Under a 210 mm hot plate at 400 °C, the floor of a vacuum chamber must stay near 150 °C, so something has to hold back the plate's radiation; 30 machines a year need one each. From the plate's centre, three pairs of ceramic posts, 12 mm across and 8 mm high, stand one above the other on a radius of 52 mm at 30°, 150° and 270°, with M4 screws through them, and must carry the plate 17 mm above the floor with the shield between them. A 6 mm heater sheath passes at x 4 and a 3 mm thermocouple at x -20, both on y 0, the floor's 24 mm outlet at y 106 has to stay open, and reactive vapours flow past.

A single bare sheet is enough. If all faces were black, the plate would send 0.035 m² x 5.67e-8 x (673⁴ - 423⁴) = about 340 W to the floor; one sheet between them halves that, and polished faces cut it further.

The disc is laser-cut from 316L, which stands the heat and the vapours, and is electropolished. It has the plate's own diameter of 210 mm, so it shades all of it but the part over the outlet. Two posts of 8 mm leave exactly 1 mm of the 17 mm for its thickness, and they hold it without fasteners of its own.

Holes of 5.5 mm round the M4 screws let the sheet grow. Midway in radiation it would reach about 310 °C, and move by 52 x 16e-6 x 160 = 0.13 mm at each post.

The holes for heater and thermocouple are 2 mm wider than their sheaths, so neither touches the sheet. A notch of 20 mm radius, centred on the outlet, keeps the gas's way out open; its corners are rounded to 3 mm.

CAD program (build123d, mm):

```python
"""Heat shield."""

from build123d import *

OUTLET_PORT_Y = 106
STAGE_D = 210
SHIELD_T = 1
POST_CIRCLE = 104
POST_HOLE = 5.5
COIL_STEM = 6
COIL_X, PROBE_X, PROBE_D = 4, -20, 3
SHEATHS = {COIL_STEM: COIL_X, PROBE_D: PROBE_X}
KF = {16: (30, 17.2, 20, 16), 25: (40, 26.2, 28, 24), 50: (75, 52.2, 57, 50)}  # flange, recess, tube, bore


def pierce(d, places, reach=100):
    """Holes right through, along z."""
    with Locations(*places):
        Cylinder(d / 2, 2 * reach, mode=Mode.SUBTRACT)


STAGE_POSTS = [Rot(Z=angle) * Pos(POST_CIRCLE / 2, 0) for angle in (30, 150, 270)]

with BuildPart() as part:
    with BuildSketch() as outline:
        Circle(STAGE_D / 2)
        with Locations((0, OUTLET_PORT_Y)):
            Circle(KF[25][0] / 2, mode=Mode.SUBTRACT)
        fillet(outline.vertices().group_by(Axis.Y)[-1], 3)
    extrude(amount=SHIELD_T)
    pierce(POST_HOLE, STAGE_POSTS)
    for sheath, x in SHEATHS.items():
        pierce(sheath + 2, [(x, 0)])

result = part.part
```
